Three equal windings, joined in star, make the current in a small wind turbine's generator; design one. Datum: the axis, and the lower ends of the slot liners.

- 27 lined slots, 34 mm long, from radius 42 to 59.2 mm, 3.9 mm wide inside and 7 outside. Each holds two coil sides, which part at radius 51.6. The other phases stand 40° to either side.
- Room beyond the liners: 11 mm at each end, out to radius 62. The rotor, radius 39.4, enters from above and ends 2 mm above the datum.
- A lead joins at radius 38.5, 3.6 mm below the datum. The star link, 1.8 mm wire at radius 36.75, lies 7.2 mm below it.
- 12 poles of 0.44 mWb. Wanted: 13 V peak between lines at 190 rpm; 5.9 A steadily, 15 A in storms at some 170 °C.

15,000 a year.

Voltage sets the turns. At 190 rpm, or 19 Hz, a turn gives 4.44 x 0.945 x 19 x 0.44 mWb = 35 mV. A peak of 13 V between lines is 5.3 V a phase, so about 151 turns: nine coils of 17 make 153. Two 0.8 mm copper wires in hand carry 5.9 A at 5.9 A/mm², in enamel for 200 °C.

Each coil spans two slots, which is 160 of a pole's 180 electrical degrees, and keeps its ends short. The coils form three groups, 120° apart. In each group the middle coil is connected in reverse: neighbours stand 160 electrical degrees apart, and three coils connected alike would give less than a third of the voltage. A coil's end is a bundle 5.2 mm wide and 7.2 high, half of it copper, and stops 9 mm beyond the liners. Coil sides slope away at the slot's ends, to let the next coil cross.

Two jumpers link the groups inside the lower head's ring. They climb 3.6 mm over five slots; the next phase's, three slots on, is then 2.2 mm lower, and the 1.7 mm wires pass. The finish bends aside, along the star link.

The part in FreeCAD (millimetres):

```python
"""Phase winding. The room that one phase fills: nine coils, two jumpers and two tails."""

import math
import FreeCAD as App
import Part
from FreeCAD import Vector

STATOR_D, STATOR_BORE, STACK_L, SLOTS = 130, 80, 30, 27
TOOTH_W = 5.4
TOOTH_TIP = 1.2
YOKE = 5.5
SLOT_IN, SLOT_OUT = STATOR_BORE / 2 + TOOTH_TIP, STATOR_D / 2 - YOKE
SLOT_FLARE = math.pi / SLOTS  # of each flank, in radians
SLOT_CENTRE = (SLOT_OUT + TOOTH_W / 2) / (1 + math.sin(SLOT_FLARE))  # of the round bottom
LINER_T, LINER_OVER, WEDGE_T = 0.25, 2, 0.8
LINER_L = STACK_L + 2 * LINER_OVER
SLOT_STEP = 360 / SLOTS
GROUPS = 3
GROUP_COILS = 3
COIL_SPAN = 2
LAYER_R, LAYER_GAP = 51.6, LINER_T  # where the two coil sides in a slot meet; a separator parts those of two phases
HEAD_IN, HEAD_OUT, HEAD_LIFT, HEAD_H = 42.5, 60, 1.8, 9  # the coils' ends; heights from the liners' ends
BUNDLE_W, BUNDLE_ROUND, SHOULDER_W, SHOULDER_H = 5.2, 2, 5.5, 2.5  # a coil's end, and the slope by which it leaves its slot
TAIL_D, TAIL_R, JUMPER_R, START_Z, FINISH_Z = 1.7, 38.5, 41, -3.6, -7.2  # the sleeved ends of each group, inside the lower head
STAR_LAP = 1
TAIL_BEND = 2
LAST_COIL = (GROUP_COILS - 1) * COIL_SPAN  # slots from a group's first coil to its last
FINISH_SLOT, TAIL_ROOT = LAST_COIL - SLOTS // GROUPS, HEAD_IN + BUNDLE_ROUND
AXIS = Vector(0, 0, 1)


def wire_along(path, d):
    first = path.Edges[0]
    t = first.FirstParameter
    section = Part.Wire(Part.makeCircle(d / 2, first.valueAt(t), first.tangentAt(t)))
    return path.makePipeShell([section], True, False)


def slot_half_width(r, inset):
    """Between parallel teeth the slot widens outward."""
    return r * math.tan(SLOT_FLARE) - (TOOTH_W / 2 + inset) / math.cos(SLOT_FLARE)


def slot_outline(inset, start):
    """The pear-shaped slot that lies along x, from the radius start to its round bottom."""
    near, radius = slot_half_width(start, inset), SLOT_OUT - SLOT_CENTRE - inset
    x, y = SLOT_CENTRE - radius * math.sin(SLOT_FLARE), radius * math.cos(SLOT_FLARE)
    sides = Part.makePolygon([Vector(x, y, 0), Vector(start, near, 0), Vector(start, -near, 0), Vector(x, -y, 0)])
    bottom = Part.Arc(Vector(x, -y, 0), Vector(SLOT_OUT - inset, 0, 0), Vector(x, y, 0)).toShape()
    return Part.Face(Part.Wire(sides.Edges + [bottom]))


def at_slot(slot, r, z=0):
    """A point at a radius in the direction of a slot, or between two."""
    return App.Rotation(AXIS, slot * SLOT_STEP).multVec(Vector(r, 0, z))


def coil_side(way):
    """The half of a lined slot toward the bore (-1) or the yoke (1). At both ends it slopes away under the coil that crosses it."""
    slot, near = slot_outline(LINER_T, SLOT_IN + WEDGE_T), LAYER_R + way * LAYER_GAP / 2
    crest, far, top = near + way * SHOULDER_W, near + way * 2 * SHOULDER_W, LINER_L + SHOULDER_H
    corners = [(near, 0), (crest, -SHOULDER_H), (far, -SHOULDER_H), (far, top), (crest, top), (near, LINER_L), (near, 0)]
    flank = Part.Face(Part.makePolygon([Vector(r, -2 * TOOTH_W, z) for r, z in corners]))
    side = slot.translated(Vector(0, 0, -LINER_L)).extrude(Vector(0, 0, 3 * LINER_L))
    return side.common(flank.extrude(Vector(0, 4 * TOOTH_W, 0)))


def coil_end_outline():
    """A coil's end, seen along the axis: a round-ended slot along an arc."""
    way = [at_slot(0, HEAD_IN + BUNDLE_W / 2), at_slot(COIL_SPAN / 2, (HEAD_IN + HEAD_OUT) / 2), at_slot(COIL_SPAN, HEAD_OUT - BUNDLE_W / 2)]
    middle = Part.Arc(*way).toShape()
    centre = middle.Curve.Center
    across = [(p - centre).normalize() * (BUNDLE_W / 2) for p in way]
    a = [p - v for p, v in zip(way, across)]
    b = [p + v for p, v in zip(way, across)]
    first_tip = way[0] - middle.tangentAt(middle.FirstParameter) * (BUNDLE_W / 2)
    last_tip = way[2] + middle.tangentAt(middle.LastParameter) * (BUNDLE_W / 2)
    arcs = [Part.Arc(a[0], a[1], a[2]), Part.Arc(a[2], last_tip, b[2]), Part.Arc(b[2], b[1], b[0]), Part.Arc(b[0], first_tip, a[0])]
    return Part.Face(Part.Wire([arc.toShape() for arc in arcs]))


def coil():
    """From the inner layer of slot 0 to the outer layer two slots on."""
    inner, outer = coil_side(-1), coil_side(1)
    end = coil_end_outline().extrude(Vector(0, 0, HEAD_H - HEAD_LIFT))
    end = end.makeFillet(BUNDLE_ROUND, [e for e in end.Edges if isinstance(e.Curve, Part.Circle)])
    return inner.multiFuse([
        outer.rotated(Vector(), AXIS, COIL_SPAN * SLOT_STEP),
        end.translated(Vector(0, 0, -HEAD_H)),
        end.translated(Vector(0, 0, LINER_L + HEAD_LIFT)),
    ])


def jumper():
    """From the last coil of a group to the first of the next. It climbs, and so passes the other phases' jumpers."""
    slots, steps = SLOTS / GROUPS - LAST_COIL, 12
    path = Part.BSplineCurve()
    path.interpolate([at_slot(LAST_COIL + slots * k / steps, JUMPER_R if 0 < k < steps else TAIL_ROOT, FINISH_Z + (START_Z - FINISH_Z) * k / steps)
                      for k in range(steps + 1)])
    return wire_along(Part.Wire(path.toShape()), TAIL_D)


def tails():
    """The start points at the axis and takes a lead. The finish turns aside, and lies along the star link."""
    start = Part.makePolygon([at_slot(0, TAIL_ROOT, START_Z), at_slot(0, TAIL_R, START_Z)])

    # the bend touches the radial line and the outside of the arc
    bend_r = TAIL_R + TAIL_BEND
    bend_slot = FINISH_SLOT + math.degrees(math.asin(TAIL_BEND / bend_r)) / SLOT_STEP
    last_slot = FINISH_SLOT + STAR_LAP
    centre = at_slot(bend_slot, bend_r, FINISH_Z)
    bend_from = at_slot(FINISH_SLOT, math.sqrt(bend_r ** 2 - TAIL_BEND ** 2), FINISH_Z)
    bend_to = at_slot(bend_slot, TAIL_R, FINISH_Z)
    bend_mid = centre + (bend_from + bend_to - centre * 2).normalize() * TAIL_BEND
    finish = Part.Wire([
        Part.LineSegment(at_slot(FINISH_SLOT, TAIL_ROOT, FINISH_Z), bend_from).toShape(),
        Part.Arc(bend_from, bend_mid, bend_to).toShape(),
        Part.Arc(bend_to, at_slot((bend_slot + last_slot) / 2, TAIL_R, FINISH_Z), at_slot(last_slot, TAIL_R, FINISH_Z)).toShape(),
    ])
    return [wire_along(start, TAIL_D), wire_along(finish, TAIL_D)]


turn, link, ends = coil(), jumper(), tails()
angles = [k * COIL_SPAN * SLOT_STEP for k in range(GROUP_COILS)]
coils = [turn.rotated(Vector(), AXIS, angle) for angle in angles]
# neighbours lie on each other in the slot that they share
joint = Part.makeBox(2 * LAYER_GAP, BUNDLE_W, STACK_L, Vector(LAYER_R - LAYER_GAP, -BUNDLE_W / 2, LINER_OVER))
joints = [joint.rotated(Vector(), AXIS, angle) for angle in angles[1:]]
group = coils[0].multiFuse(coils[1:] + joints)

groups = [group.rotated(Vector(), AXIS, k * 360 / GROUPS) for k in range(GROUPS)]
links = [link.rotated(Vector(), AXIS, k * 360 / GROUPS) for k in range(GROUPS - 1)]
phase = groups[0].multiFuse(groups[1:] + links + ends).removeSplitter()

result = phase
Part.show(result)
```
